This piece holds a patient's fingertip under the strip of cloth that moves it. When the glove opens, the strip lifts and the finger must follow, with a pull of up to 3 N. When the glove closes, the strip itself pushes.

Measure from the last clip on the strip, forward toward the tip. The strip ends at +26 mm with R 9 corners, and leans 35° down from a bend at +8 mm. It is at least 23 mm wide at −46 mm and about 27 mm near the tip. Ties 13.5 mm wide run along its middle; with their lining they reach 2.4 mm below the cloth. Keep seams and loose edges off the ties. The finger is up to 20 mm wide and 17 mm thick at −46 mm, and enters from behind.

It touches skin and bends with the finger. Quantity: 90,000 a year.

The finger slides in from behind and is lifted from below, so a trough that is open only at the rear does the job. It is one die cut of 0.5 mm stretch glove fabric, rolled through 180° and sewn to the strip along both sides and round the tip.

The roll is 22 mm wide inside, for a 20 mm finger. Its floor rises at 10° toward the tip and meets the strip 1.8 mm from the end. At the mouth, 46 mm behind the last clip, that makes it about 21 mm deep; some 18 mm remain under ties and lining.

From the mouth to the last clip the pocket bears the lifting pull. There the cut has hems about 4 mm wide, turned in flat under the strip as far as the ties. Further forward the edges are curved, so that the rolled sides follow the strip's 35° lean. Cut off at the line where they meet the strip, these edges would only butt on it, with no cloth to stitch through. So from the last clip round the tip the cut has about 6 mm of cloth beyond that line, to be turned outward flat under the strip, overedged together with the strip's edge and trimmed flush. Less won't do: at the strip's R 9 corners that line lies up to 4.8 mm inside the edge. A snip at the last clip, 1.25 mm deeper than the line, parts this cloth from the hems, which turn inward. The model shows the cloth before it is turned outward, so there it stands up through the strip.

The model, in CadQuery:

```python
"""Finger pocket.
The origin isn't the last clip: it lies on the outside of the left wall, 11 mm above the floor, level with the point at the tip where floor and strip meet.
x points up from the floor, y along the floor toward the tip, z out of the left wall."""

import math
import cadquery as cq

CLOTH = 1
TIE_WIDE = 13.5
TIP_LEAN = 35
TIP_FOLD = 8
TIP_END = 26
FOLD_TIP = (0, TIP_FOLD, 90, TIP_LEAN, 6)
STITCH_INSET = 1.8
FINGER_POCKET = (46, 11.5, 0, 10)
POCKET_CLOTH = 0.5
SEAM_CLOTH, SNIP = 6, 0.5  # cloth beyond the line where the cut meets the strip; the width of the snip between it and a hem


def allowance(fold, thick):
    return math.radians(fold[3]) * (fold[4] + thick / 2)


def fold_line(fold):
    return cq.Location((fold[0], fold[1], 0), (0, 0, 1), fold[2])


def over(fold, thick=CLOTH, share=1.0):
    """Where the flat lies once it has gone through that share of a fold; its outer face is z = 0."""
    line, wide, outside = fold_line(fold), allowance(fold, thick), fold[4] + thick
    turn = cq.Location((-wide / 2, 0, -outside), (0, 1, 0), fold[3] * share)
    return line * turn * cq.Location((wide / 2 - wide * share, 0, outside)) * line.inverse


def rolled(outline, fold, thick):
    """A counterclockwise outline on the flat, laid on the fold's cylinder."""
    line, wide = fold_line(fold), allowance(fold, thick)
    corners = []
    for x, y in outline:
        across, along, _ = (line.inverse * cq.Location((x, y, 0))).toTuple()[0]
        corners.append(((across + wide / 2) / (fold[4] + thick / 2), along))
    drum = cq.Workplane().cylinder(1, fold[4], centered=(True, True, False)).faces("%CYLINDER").val()
    axis = cq.Plane(origin=(-wide / 2, 0, -fold[4] - thick), xDir=(0, 0, 1), normal=(0, 1, 0))
    return cq.Workplane(obj=drum.trim(*corners).thicken(thick).moved(line * cq.Location(axis)))


def sheet(outline, thick):
    """A flat piece of cloth under z = 0."""
    return cq.Workplane().polyline(outline).close().extrude(-thick)


def under_tip(y):
    """A point of a pocket's seam, that far past the last clip."""
    share = min(max(0.5 + (y - TIP_FOLD) / allowance(FOLD_TIP, CLOTH), 0), 1)
    return cq.Vector(*(over(FOLD_TIP, CLOTH, share) * cq.Location((0, y, -CLOTH))).toTuple()[0])


# One cut, rolled under the finger and sewn to the strip along both sides and round the tip, so that only its rear is open.
# From its mouth to the last clip it bears the finger's pull, and has hems that are turned in as far as the ties.
# From there round the tip it has seam cloth, drawn before it is turned outward under the strip
(mouth, radius, middle, taper), nose = FINGER_POCKET, TIP_END - STITCH_INSET
inside, quarter = radius - POCKET_CLOTH, math.pi / 2 * (radius - POCKET_CLOTH / 2)
crease = (math.pi * 1.5 / 4 - 2) * POCKET_CLOTH  # the middle of a hem's fold, from the seam
hem = radius - middle - TIE_WIDE / 2 + 2 * crease


def edge(y, past=0.0):
    point = under_tip(y) + cq.Vector(0, 0, past) - under_tip(nose)
    _, along, high = (cq.Location((0, 0, 0), (1, 0, 0), -taper) * cq.Location(point)).toTuple()[0]
    across = quarter + high - inside if high > inside else quarter * math.acos(1 - high / inside) / (math.pi / 2)
    return across - quarter, along


def beyond(y):
    """A corner of the seam cloth, square to the line where the cut meets the strip."""
    (x, along), (x_behind, along_behind) = edge(y), edge(y - 0.1)
    dx, dy = x_behind - x, along_behind - along
    scale = SEAM_CLOTH / math.hypot(dx, dy)
    return x - dy * scale, along + dx * scale


def rear(past):
    """A point of the straight rear edge, that far past the seam."""
    return edge(-mouth + (hem - past) * math.tan(math.radians(taper)), past)


seam = [beyond(nose - (nose - TIP_FOLD) * ((k + 0.5) / 5.5) ** 2) for k in range(6)]
snip = [edge(SNIP, SEAM_CLOTH), edge(SNIP, -2.5 * POCKET_CLOTH), edge(0, -2.5 * POCKET_CLOTH)]  # deeper than the hem's fold

# the roll under the finger begins at x = 0, between the fourth and fifth corners of the seam cloth
(x3, y3), (x4, y4) = seam[3:5]
roll_front = (0.0, y3 - x3 * (y4 - y3) / (x4 - x3))
roll_rear = (0.0, rear(hem)[1])
half = [*seam[:4], roll_front, roll_rear]
roll = rolled(
    [(-2 * quarter - x, y) for x, y in half] + half[::-1],
    (-quarter, 0, 180, 180, inside),
    POCKET_CLOTH,
)

# one side with its hem
hem_fold = (*edge(-mouth / 2, crease), taper, 90, POCKET_CLOTH)
hem_wide = allowance(hem_fold, POCKET_CLOTH)
start, end = crease - hem_wide / 2, crease + hem_wide / 2
flat = sheet([roll_front, *seam[4:], *snip, edge(0, start), rear(start), roll_rear], POCKET_CLOTH)
bend = rolled([rear(start), rear(end), edge(0, end), edge(0, start)], hem_fold, POCKET_CLOTH)
flap = sheet([rear(end), rear(hem), edge(0, hem), edge(0, end)], POCKET_CLOTH)
flap = cq.Workplane(obj=flap.val().moved(over(hem_fold, POCKET_CLOTH)))
side = flat.union(bend, glue=True, tol=1e-3).union(flap, glue=True, tol=1e-3)

result = (
    roll
    .union(side, glue=True, tol=1e-3)
    .union(side.mirror("XY", (0, 0, -radius)), glue=True, tol=1e-3)
)
```
